Cover for a back-worn power pack, 20 a year, against rain and knocks. It must draw off backward with side leads and hoses connected.

Datum: front face of two upright rails, 15 wide, 20 deep, 152 over their outsides, running on below the pack and ending at height 368. Each has M4 side threads 10 back, at heights 0, 185 and 325.

- **Contents:** to 115 back, heights -54 to 363.
- **Crossbar below:** top at -60, 20 to 70 back.
- **Fan:** 60 square, blowing backward, centred at -22.
- **Leads, both sides:** 30 back at -30; 34 back at 244; grommets for 12 holes.
- **Hoses, downward:** 8 thick, 46 either side of the middle, 78 and 88 back.
- **Battery lead, backward:** centre, 162.
- **Stop button, right side:** 16 thread, 92 back at 15.
- **Battery tray on the back:** 2.7 kg battery, M4 screws 132 apart at -16 and -42.

At 20 a year a folded box needs no tooling. I cut a cross from 1.5 mm 5052-H32, which bends well, and fold it six times round a 2 mm inside radius: first two small tabs, then the sides, then floor and roof. It measures 158 x 116 x 430 mm outside, and its sides lap the rails and screw to them.

To draw off backward, every opening for a side lead or hose must be open toward the front. The side leads get keyholes, 12 mm round with a 10 mm way in, and the hoses get 22 mm slots in the floor. The floor is also notched round the rails. That leaves a tongue outside each hose slot, 14 mm wide and 80 long. Free of the side, it would bend for good under about 13 N at its end. So each tongue has a tab 20 mm behind the rail's notch, 20 mm long and turned up 18 mm inside the side, with a 3.2 mm blind rivet through both. Only the last 20 mm stay free, and they hold about 50 N. The notch runs into the hose slot, because a 3 mm finger left between them would bend at about 10 N.

Four slots let the fan's air out. Twelve more higher up, with about twice the area, let it in. The tray's screws need more thread than 1.5 mm of sheet gives, so its four holes are 5.4 mm, for clinch nuts.

But for the tabs, the floor's folded corners stay open by 7 mm from front to back, which only drains. Along both edges of the roof such a gap would be a slit 5 mm wide from above, and rain would fall straight in. So the roof widens from 142 to 158 mm just past its bend, to overhang the sides by 1.5 mm, and the sides rise to 1 mm under it. A hole of about 5 x 3 mm stays at each back corner, where the folds meet: the cover sheds rain but isn't watertight.

The model, in build123d:

```python
"""Pack cover. A box folded from one sheet; the origin is on the inside of its back, at its foot.

x points to the wearer's left, y backward. The places below count from another zero: take 98 from y and 1200 from z for the brief's.
"""

import math
from build123d import *

CLEAR = {2.5: 2.9, 3: 3.4, 4: 4.5, 5: 5.5, 6: 6.6, 8: 9}
SPINE_Y, SPINE_HALF = 98, 76  # front face of the rails, half the frame's width
RAIL_D = 20
COVER_T, COVER_BEND, COVER_BACK, COVER_FOOT, COVER_TOP = 1.5, 2, 215, 1142, 1572
COVER_D, COVER_H, COVER_FLAP = COVER_BACK - COVER_T - SPINE_Y - 1, COVER_TOP - COVER_FOOT, SPINE_HALF - COVER_BEND - 3
COVER_LEG, COVER_RELIEF = COVER_D - COVER_BEND, COVER_BEND + COVER_T + 3
COVER_SIDES = ((SPINE_HALF, -COVER_D), 90, [COVER_LEG, (COVER_BEND, 90), 2 * (SPINE_HALF - COVER_BEND), (COVER_BEND, 90), COVER_LEG])
COVER_ENDS = ((-COVER_D, COVER_T), 0, [COVER_LEG, (COVER_BEND, 90), COVER_H - 2 * (COVER_BEND + COVER_T), (COVER_BEND, 90), COVER_LEG])
COVER_SCREW_Z = (1200, 1385, 1525)
COVER_EAVE, COVER_GAP = 1.5, 1  # the roof overhangs the sides by so much, and they stay so far under it
TAB_AT, TAB_L, TAB_H, TAB_PLAY = 20, 20, 18, 0.1  # from the rail's notch; length; height; play inside the side, until it is riveted
COVER_TABS = ((COVER_T + TAB_PLAY - SPINE_HALF, TAB_H), -90, [TAB_H - COVER_T - COVER_BEND, (COVER_BEND, 90), 2 * (SPINE_HALF - TAB_PLAY - COVER_T - COVER_BEND), (COVER_BEND, 90), TAB_H - COVER_T - COVER_BEND])
LEG_GROMMET, TOP_GROMMET, GROMMET_HOLE = (128, 1170), (132, 1444), 12  # y, z
HOSE_SLOT, HOSE_SLOT_END = 22, 14
FEED_Z = 1362  # battery lead in the cover's back
STOP_AT = (190, 1215)
VENT_Z, OUTLET_Z = (1385, 1397, 1409, 1421, 1433, 1445), (1156, 1165, 1174, 1183)  # the fan blows out under the battery
BATTERY_Z = 1204
TRAY_SCREWS = [(x, z) for x in (-66, 66) for z in (-20, -46)]
VALVE_X = 46
FAN_BORE = 57
X = Vector(1, 0, 0)
Y = Vector(0, 1, 0)
CUT = Mode.SUBTRACT


def side(x):
    """Sketch plane (y, z) that extrudes outward."""
    return Plane.YZ.offset(x)


def front(y):
    """Sketch plane (x, z) that extrudes forward."""
    return Plane.XZ.offset(-y)


def level(z):
    return Plane.XY.offset(z)


def polar(r, degrees):
    return r * math.cos(math.radians(degrees)), r * math.sin(math.radians(degrees))


def rounded(*corners):
    """A polygon; a third number at a corner is its radius."""
    points = [Vector(c[0], c[1]) for c in corners]
    if sum(a.cross(b).Z for a, b in zip(points, points[1:] + points[:1])) < 0:
        return rounded(*corners[::-1])
    edges, ends = [], []
    for before, at, after, corner in zip(points[-1:] + points, points, points[1:] + points[:1], corners):
        a, b = (before - at).normalized(), (after - at).normalized()
        radius, half = corner[2] if len(corner) > 2 else 0, math.acos(a.dot(b)) / 2
        ends.append((at + a * (radius / math.tan(half)), at + b * (radius / math.tan(half))))
        if radius:
            edges.append(Edge.make_three_point_arc(ends[-1][0], at + (a + b).normalized() * (radius / math.sin(half) - radius), ends[-1][1]))
    lines = [Edge.make_line(p[1], q[0]) for p, q in zip(ends, ends[1:] + ends[:1]) if (p[1] - q[0]).length > 1e-6]
    face = Face(Wire(lines + edges))
    return face if face.normal_at().Z > 0 else -face


def pane(a0, a1, b0, b1, radius=0):
    return rounded((a0, b0, radius), (a1, b0, radius), (a1, b1, radius), (a0, b1, radius))


def half_section(*points):
    """Half of a turned shape: (radius, z), with an optional corner radius."""
    return Plane.XZ * rounded(*points)


def holes(points, way, section):
    tool = Solid.revolve(half_section(*section), 360, Axis.Z)
    add([Plane(p, z_dir=way) * tool for p in points], mode=CUT)


def drill(points, way, d, depth, point=False):
    holes(points, way, [(0, 0), (d / 2, 0), (d / 2, depth), (0, depth + point * 0.3 * d)])


def along(course, s, offset=0):
    """Point and heading at length s of a course of straights and (radius, angle) bends; offset is to the left."""
    (a, b), heading, moves = course
    at = Vector(a, b)
    for move in moves:
        if isinstance(move, tuple):
            radius = math.copysign(move[0], move[1])
            run = min(s, radius * math.radians(move[1]))
            turned = heading + math.degrees(run / radius)
            at, heading = at + Vector(polar(radius, heading + 90)) - Vector(polar(radius, turned + 90)), turned
        else:
            run = min(s, move)
            at += Vector(polar(run, heading))
        s -= run
    return at + Vector(polar(offset, heading + 90)), heading


def band(course, near, far, start=0, end=None):
    """The edge view of a strap or a bent sheet that lies between two offsets of a course."""
    marks = [0]
    for move in course[2]:
        marks.append(marks[-1] + (abs(move[0] * math.radians(move[1])) if isinstance(move, tuple) else move))
    end = end or marks[-1]
    edges = [Edge.make_line(along(course, s, near)[0], along(course, s, far)[0]) for s in (start, end)]
    for move, s0, s1 in zip(course[2], marks, marks[1:]):
        s0, s1 = max(s0, start), min(s1, end)
        for offset in (near, far) if s1 > s0 + 1e-6 else ():
            a, mid, b = (along(course, s, offset)[0] for s in (s0, (s0 + s1) / 2, s1))
            edges.append(Edge.make_three_point_arc(a, mid, b) if isinstance(move, tuple) else Edge.make_line(a, b))
    face = Face(Wire(edges))
    return face if face.normal_at().Z > 0 else -face


def hose_slot(margin=0):
    """Open toward the front of the pack cover's floor."""
    return pane(-HOSE_SLOT / 2 - margin, HOSE_SLOT / 2 + margin, -COVER_D - 20, margin - HOSE_SLOT_END, HOSE_SLOT / 2 - 1 + margin)


deep, high, outer = COVER_D, COVER_H, COVER_BEND + COVER_T
notch, past_bend = RAIL_D + 1 - deep, -COVER_BEND - 1  # y: back end of the rails' notches; where roof and sides widen
with BuildPart() as cover:
    with BuildSketch(level(COVER_RELIEF)):  # back and sides
        add(band(COVER_SIDES, 0, -COVER_T))
    extrude(amount=high - 2 * COVER_RELIEF)
    with BuildSketch(side(-COVER_FLAP)):  # floor and roof
        add(band(COVER_ENDS, 0, -COVER_T))
    extrude(amount=2 * COVER_FLAP)
    with BuildSketch(level(high - COVER_RELIEF)):  # the sides rise close under the roof
        for s in (-1, 1):
            add(pane(s * SPINE_HALF, s * (SPINE_HALF + COVER_T), -deep, past_bend))
    extrude(amount=COVER_RELIEF - COVER_T - COVER_GAP)
    with BuildSketch(level(high - COVER_T)):  # the roof overhangs them and sheds the rain
        add(pane(-SPINE_HALF - COVER_T - COVER_EAVE, SPINE_HALF + COVER_T + COVER_EAVE, -deep, past_bend, 2))
    extrude(amount=COVER_T)
    with BuildSketch(front(notch + TAB_AT + TAB_L)):  # tabs join the floor's outer tongues to the sides; the hose slots are cut later
        add(band(COVER_TABS, 0, -COVER_T))
    extrude(amount=TAB_L)
    with BuildSketch():  # room for the rails, open to the hose slots
        for s in (-1, 1):
            add(pane(s * VALVE_X, s * SPINE_HALF, -deep - 9, notch, 2))
    extrude(amount=outer, mode=CUT)
    with BuildSketch():  # the hoses leave here
        with GridLocations(2 * VALVE_X, 0, 2, 1):
            add(hose_slot())
    extrude(amount=COVER_T, mode=CUT)
    with BuildSketch(front(COVER_T)):
        with Locations([(x, z - COVER_FOOT) for x in (-32, 32) for z in VENT_Z]):
            SlotOverall(50, 5)
        with Locations([(0, z - COVER_FOOT) for z in OUTLET_Z]):
            SlotOverall(FAN_BORE, 6)
    extrude(amount=COVER_T, mode=CUT)
    inner = COVER_BACK - COVER_T
    for s in (-1, 1):
        drill([(s * SPINE_HALF, SPINE_Y + RAIL_D / 2 - inner, z - COVER_FOOT) for z in COVER_SCREW_Z], X * s, CLEAR[4], COVER_T)
        drill([(s * (SPINE_HALF - 2 * COVER_T), notch + TAB_AT + TAB_L / 2, 12)], X * s, 3.3, 3 * COVER_T)  # blind rivet 3.2, through tab and side
    with BuildSketch(side(0)):  # keyholes: the cover draws off over the leads and their grommets
        for y, z in (LEG_GROMMET, TOP_GROMMET):
            add(pane(-deep - 1, y - inner, z - COVER_FOOT - 5, z - COVER_FOOT + 5))
            with Locations((y - inner, z - COVER_FOOT)):
                Circle(GROMMET_HOLE / 2)
    extrude(amount=SPINE_HALF + COVER_T, both=True, mode=CUT)
    drill([(0, 0, FEED_Z - COVER_FOOT)], Y, GROMMET_HOLE, COVER_T)
    drill([(-SPINE_HALF, STOP_AT[0] - inner, STOP_AT[1] - COVER_FOOT)], -X, 16.2, COVER_T)
    drill([(x, 0, BATTERY_Z + z - COVER_FOOT) for x, z in TRAY_SCREWS], Y, 5.4, COVER_T)  # clinch nuts M4

result = cover.part
```
